An electrician sometimes has to open a switch box while it is on. He puts a screwdriver to this pin from outside, turns it 16 degrees, and a catch under the cover swings aside.

Take the cover's outer face as zero and measure inward. Cover and bearing plate together are 3.5 mm thick, with a 10.3 mm round hole through both. The catch is a 3 mm steel plate whose upper face lies 3.8 mm in. Its hole is 10.2 mm round, cut by two flats 7.2 mm apart. It must turn with the pin without slack that matters, and come off for service. A return spring pulls the catch at 27 mm from the axis, with about 8 N at rest and 14 N when the catch is turned.

Outside, stay within 3 mm of the cover, and within 18 mm across. Inside there is room to 18 mm. Dry, indoor, turned rarely. Quantity: 1,500 a year.

The pin is mostly round, so it is turned from free-cutting 11SMnPb30; a mill then adds the slot and flats. Zinc is enough indoors.

A 15.5 mm head, 2 mm high, covers the 10.3 mm hole and keeps the pin from falling through. Its slot is 1.5 mm wide and 0.8 mm deep, for an ordinary flat screwdriver.

The 10 mm body turns in the cover. At 3.8 mm in, two flats 7 mm apart begin, and the step they leave is the shoulder for the catch. As cover and plate are 3.5 mm thick, 0.3 mm of end play remains and the pin can't bind when the catch is clamped. The flats take the turning load, so the thread doesn't.

The body ends 0.3 mm short of the catch's lower face, so a nut on the M6 end clamps the catch rather than the pin. A 4.6 mm undercut gives the thread its run-out.

The model, in OpenSCAD:

```openscad
// Release pin, drawn head down: z = 0 is the head's outer face, z runs inward,
// and the cover's outer face lies at z = 2.

$fn = 96;

BOX_H = 168;
SHEET = 1.5;
MID = 2;
THICK = 3;
PLAY = 0.3;
FLOOR = 60;  // height of the box's underside; it cancels out of the pin's sizes
TOP = FLOOR + BOX_H;
DRIVER_Z = TOP - SHEET - MID;
POST_D = 10;
RELEASE_HEAD = 15.5;
RELEASE_FLATS = 7;
UNDER = DRIVER_Z - PLAY;  // upper face of the catch
eps = 0.01;

// Height at which step n begins.
function step_z(steps, n) = n == 0 ? 0 : step_z(steps, n - 1) + steps[n - 1][1];

// A round piece from z = 0 upward; each step is a diameter and a length.
module stepped(steps, rim = 0.3) {
    last = len(steps) - 1;
    top = step_z(steps, last + 1);
    r_top = steps[last][0] / 2;
    rotate_extrude()
        polygon(concat(
            [[0, 0]],
            [for (i = [0 : last], end = [0, 1])
                [steps[i][0] / 2, step_z(steps, i + end) - (i == last ? end * rim : 0)]],
            [[r_top - rim, top], [0, top]]
        ));
}

RELEASE_H = 2;
SLOT_W = 1.5;
SLOT_H = 0.8;
RELEASE_STEPS = [
    [RELEASE_HEAD, RELEASE_H],
    [POST_D, TOP - UNDER + THICK - 0.3],
    [4.6, 1.5],
    [6, 6]
];

difference() {
    stepped(RELEASE_STEPS);
    translate([-RELEASE_HEAD, -SLOT_W / 2, -eps])
        cube([2 * RELEASE_HEAD, SLOT_W, SLOT_H + eps]);
    // the flats turn the catch
    for (side = [-1, 1])
        translate([-RELEASE_HEAD / 2, side * (RELEASE_FLATS + 4) / 2 - 2, RELEASE_H + TOP - UNDER])
            cube([RELEASE_HEAD, 4, THICK]);
}
```
